- Carries motor and ball screw of a prosthetic ankle, and swings about 5 degrees between two side plates as the foot turns.
- Datum: swing axis (along y) where it crosses the screw axis; x toward the heel, z up.
- Side plates: inner faces at y = ±22. The swing pins are 8 mm, and each takes 1.3 kN. They turn in flanged bushes in the plates, which reach from y = ±21 to ±27.
- Thrust bearing, 22 × 11 mm, on the screw axis, top at z = 6.5; 2.6 kN, mostly downward. Its retainer, 3 mm thick, has M3 screws at (±10.25, ±10.25). A gear turns above z = 11.
- Motor, 30 mm wide, hanging at x = -31.06 with its face at z = -0.5; 16 mm pilot, M3 × 8 screws at y = ±12. Gears link it to the screw, so this distance matters.
- The motor gives off about 4 W, which must reach the side plates.
- One per leg, 100 legs a year.

Gear mesh asks for an exact distance between motor and screw, so one milled block of 7075-T6 holds both, with the bearing seat and the 16.03 mm motor pilot cut in the same set-up.

The body is 14 mm high, from z = -7.5 to 6.5. The bearing sits 11 mm deep on a 3 mm lip, which takes the downward pull. Pins press into 7.97 mm bores from each side. With 8 mm of grip, the mean pressure is 1300 / (8 × 8) = 20 MPa. The load acts at the middle of the bush, y = 24, which is 7.1 mm out from the middle of the grip. That lever raises the pressure at the mouth of the bore to 20 × (1 + 6 × 7.1 / 8), about 130 MPa. The alloy yields at about 500 MPa, so the seat holds.

Aluminium also serves as the heat path. A collar reaches down to z = -24.5 round the motor, with a 30.4 mm bore for heat paste. On each side it has a flat, 15 mm long, at y = ±20.9. That leaves 1.1 mm to the side plate for a sliding heat pad. At 3 W/mK over 15 × 28 mm such a pad costs about 0.9 K per watt, so 4 W through two of them adds under 2 K.

The motor's screw heads sink into 3 mm wells, which leaves 4 mm under them.

CAD program (build123d, mm):

```python
"""Actuator housing. Carries the ankle's motor and screw, and swings on its trunnions, which are its origin.

The motor sits in heat paste in its collar, whose flats pass the heat through two pads to the frames."""

import math
from build123d import *

Y = Vector(0, 1, 0)
Z = Vector(0, 0, 1)
SIDES = (-1, 1)
CLEAR = {2.5: 2.9, 3: 3.4, 4: 4.5, 5: 5.5, 6: 6.6, 8: 9.0}
LEAD_IN = 0.4
PRESS = 0.03
PLAY = 0.03
MOTOR_D = 30
PILOT_D = 16
MOTOR_SCREWS = 12
THRUST_D, THRUST_L, SHOULDER_D = 22, 11, 18
RETAINER_R = 18
RETAINER_SCREWS = [(a * 10.25, b * 10.25) for a in SIDES for b in SIDES]
PIN_D = 8
MOTOR_WELL = MOTOR_D + 0.4
HEAD_WELL = 6.2
MODULE = 1.25
HELIX = 15
PINION_TEETH = 14
GEAR_TEETH = 34
GEAR_CENTRES = MODULE * (PINION_TEETH + GEAR_TEETH) / (2 * math.cos(math.radians(HELIX)))
HOUSING_BOTTOM, HOUSING_TOP, HOUSING_HALF, MOTOR_SEAT = -7.5, 6.5, 20.9, -0.5
COLLAR_BOTTOM = -24.5
COLLAR_R = 17
COLLAR_FLAT = (-4, 11)


def round_about(*circles):
    """The outline that runs anticlockwise round circles (x, y, radius); a negative radius is an inside corner."""
    touches = []
    for (x0, y0, r0), (x1, y1, r1) in zip(circles, circles[1:] + circles[:1]):
        out = math.atan2(y1 - y0, x1 - x0) - math.acos((r0 - r1) / math.hypot(x1 - x0, y1 - y0))
        touches.append(out)
    edges = []
    for k, (x, y, r) in enumerate(circles):
        start, end = touches[k - 1], touches[k]
        sweep = (end - start) % (2 * math.pi) if r > 0 else -((start - end) % (2 * math.pi))
        arc = [(x + r * math.cos(start + sweep * f), y + r * math.sin(start + sweep * f)) for f in (0, 0.5, 1)]
        x1, y1, r1 = circles[(k + 1) % len(circles)]
        edges += [Edge.make_three_point_arc(*arc), Edge.make_line(arc[2], (x1 + r1 * math.cos(end), y1 + r1 * math.sin(end)))]
    return Face(Wire(edges))


def both_sides(*circles):
    """An outline that is symmetric about its x axis, from the circles of its upper half, listed from +x to -x."""
    return round_about(*circles, *[(x, -y, r) for x, y, r in reversed(circles) if y])


def corners(*points):
    return Face(Wire.make_polygon(points))


def upright(face, z0, z1, mode=Mode.ADD):
    """Extrudes a plan from z0 to z1."""
    extrude(Plane.XY.offset(z0) * face, amount=z1 - z0, dir=Z, mode=mode)


def holes(places, way, *profile):
    """Cuts a round hole of (diameter, depth) steps at each place, going in along way."""
    tool = Solid.revolve(Plane.XZ * corners((0, profile[0][1]), *[(d / 2, z) for d, z in profile]), 360, Axis.Z)
    add([Plane(Vector(place), z_dir=way).location * tool for place in places], mode=Mode.SUBTRACT)


def drilled(places, way, d, depth):
    holes(places, way, (d, 0), (d, depth), (0, depth))


def reamed(places, way, d, depth, blind=False):
    """A seat with a lead-in; a blind one ends in the flat floor of its pilot hole."""
    end = [(round(d - 0.2, 1), depth), (round(d - 0.2, 1), depth + 0.6), (0, depth + 0.6)] if blind else [(0, depth)]
    holes(places, way, (d + 2 * LEAD_IN, 0), (d, LEAD_IN), (d, depth), *end)


def thrust_seat(top, bottom):
    """The seat of a screw's thrust bearing, and the threads of its retainer."""
    reamed([(0, 0, top)], -Z, THRUST_D, THRUST_L)
    drilled([(0, 0, top)], -Z, SHOULDER_D, top - bottom)
    drilled([(x, y, top) for x, y in RETAINER_SCREWS], -Z, 3, top - bottom)


motor, side = -GEAR_CENTRES, HOUSING_HALF - 4
front, rear = ((motor + x, side, 4) for x in COLLAR_FLAT)
with BuildPart() as housing:
    upright(both_sides((0, 0, RETAINER_R + 0.5), (5, side, 4), front, (motor, 0, COLLAR_R)), HOUSING_BOTTOM, HOUSING_TOP)
    upright(both_sides((motor, 0, COLLAR_R), rear, front, (motor, 0, COLLAR_R)), COLLAR_BOTTOM, HOUSING_BOTTOM)
    thrust_seat(HOUSING_TOP, HOUSING_BOTTOM)
    drilled([(motor, 0, COLLAR_BOTTOM)], Z, MOTOR_WELL, MOTOR_SEAT - COLLAR_BOTTOM)
    reamed([(motor, 0, HOUSING_TOP)], -Z, PILOT_D + PLAY, HOUSING_TOP - MOTOR_SEAT)
    for s in SIDES:
        holes([(motor, s * MOTOR_SCREWS, HOUSING_TOP)], -Z, (HEAD_WELL, 0), (HEAD_WELL, 3), (CLEAR[3], 3), (CLEAR[3], 8), (0, 8))
        reamed([(0, s * HOUSING_HALF, 0)], -s * Y, PIN_D - PRESS, HOUSING_HALF)

result = housing.part
```
